The floor of a control cabinet, 60 a year, closes a welded sheet shell that is 1,440 mm wide and 260 mm deep outside, with front corners bevelled 98 x 70 mm. From the middle of the back edge, M10 threads in two carrying bars lie at ±385 mm across, 60 and 200 mm forward, with an M6 earth thread at +385 and 130 mm. Door pins of 6 mm pass at ±604.8 and 250 mm. A 120 mm fan blows up from -530 and 125 mm; its M5 screws form a 105 mm square, its throat is 114 mm and its hub 40 mm. The filled cabinet weighs about 80 kg. Fingers must not reach the fan.

All the interfaces lie in one plane, so a flat sheet is enough: 2 mm DC01, laser-cut to the shell's outline with 4 mm corner radii and welded to the shell. The bars beneath carry the weight, so the floor needs no ribs.

The air inlet is a pattern of 294 holes of 4 mm, in seven rings from 22 to 55 mm radius. They all lie between the fan's hub and its throat, where air can pass. The web between neighbouring holes is about 1.5 mm or more. As cut, the holes open about 3,690 mm² in all.

The holes are this small to keep fingertips from the fan. It stands straight on the floor, and its blades begin about 2 mm from the outer face. A round opening of up to 4 mm needs 2 mm to the moving part (ISO 13857), which the sheet's thickness gives. With 54 holes of 9 mm there would be far fewer to cut, for about 3,440 mm² of opening, but a round opening of 8 to 10 mm needs 20 mm: the guard would be 18 mm short.

The other holes have clearance for welding errors: 11 mm for M10, 6.6 mm for M6, 5.5 mm for M5, and 7 mm for the door pins, which are held elsewhere. The edges are broken, and the floor is powder-coated with the cabinet.

CAD program (build123d, mm):

```python
"""Cabinet floor.

The middle of its back edge lies at x = 0, y = -2070; forward is -y. The underside is z = 0.
"""

from math import cos, radians, sin
from build123d import *

FORK_X = 385
FORK_HOLES = (2130, 2270)
FORK_EARTH = 2200
CAB_W = 1440
CAB_FRONT = -2330
CAB_BACK = -2070
CAB_T = 2
CAB_BEVEL, BEND_R = (98, 70), 2
DOOR_GAP = 1.6
DOOR_W = 614
DOOR_PIVOT = 10
DOOR_PIVOT_X = DOOR_GAP / 2 + DOOR_W - DOOR_PIVOT
FAN_AT = (-530, -2195)
FAN_SCREWS = (105, 105)
GRILLE_HOLE = 4  # no larger: the fan's blades begin only the sheet's thickness from the outer face
GRILLE_PITCH = 5.5
SIDES = (-1, 1)


def polar(r, angle, centre=(0, 0)):
    return centre[0] + r * cos(radians(angle)), centre[1] + r * sin(radians(angle))


def grid(size, centre=(0, 0)):
    return [(centre[0] + i * size[0] / 2, centre[1] + j * size[1] / 2) for i in SIDES for j in SIDES]


SETBACK = BEND_R + CAB_T
FORK_SCREWS = [(side * FORK_X, y) for side in SIDES for y in FORK_HOLES]
GRILLE = [polar(row * GRILLE_PITCH, 60 * k / row, FAN_AT) for row in range(4, 11) for k in range(6 * row)]  # between the fan's hub and its throat


def pierce(points, d):
    """Cuts round holes out of the sketch that is being built."""
    with Locations(*points):
        Circle(d / 2, mode=Mode.SUBTRACT)


def cabinet_plate(*holes):
    half, side = CAB_W / 2, CAB_FRONT + CAB_BEVEL[1]
    with BuildPart() as part:
        with BuildSketch() as outline:
            Polygon((-half, CAB_BACK), (-half, side), (CAB_BEVEL[0] - half, CAB_FRONT), (half - CAB_BEVEL[0], CAB_FRONT), (half, side), (half, CAB_BACK), align=None)
            fillet(outline.vertices(), SETBACK)
            pierce([(side * DOOR_PIVOT_X, CAB_FRONT + DOOR_PIVOT) for side in SIDES], 7)
            for points, d in holes:
                pierce(points, d)
        extrude(amount=CAB_T)
    return part.part


result = cabinet_plate(([(x, -y) for x, y in FORK_SCREWS], 11), ([(FORK_X, -FORK_EARTH)], 6.6), (grid(FAN_SCREWS, FAN_AT), 5.5), (GRILLE, GRILLE_HOLE))
```
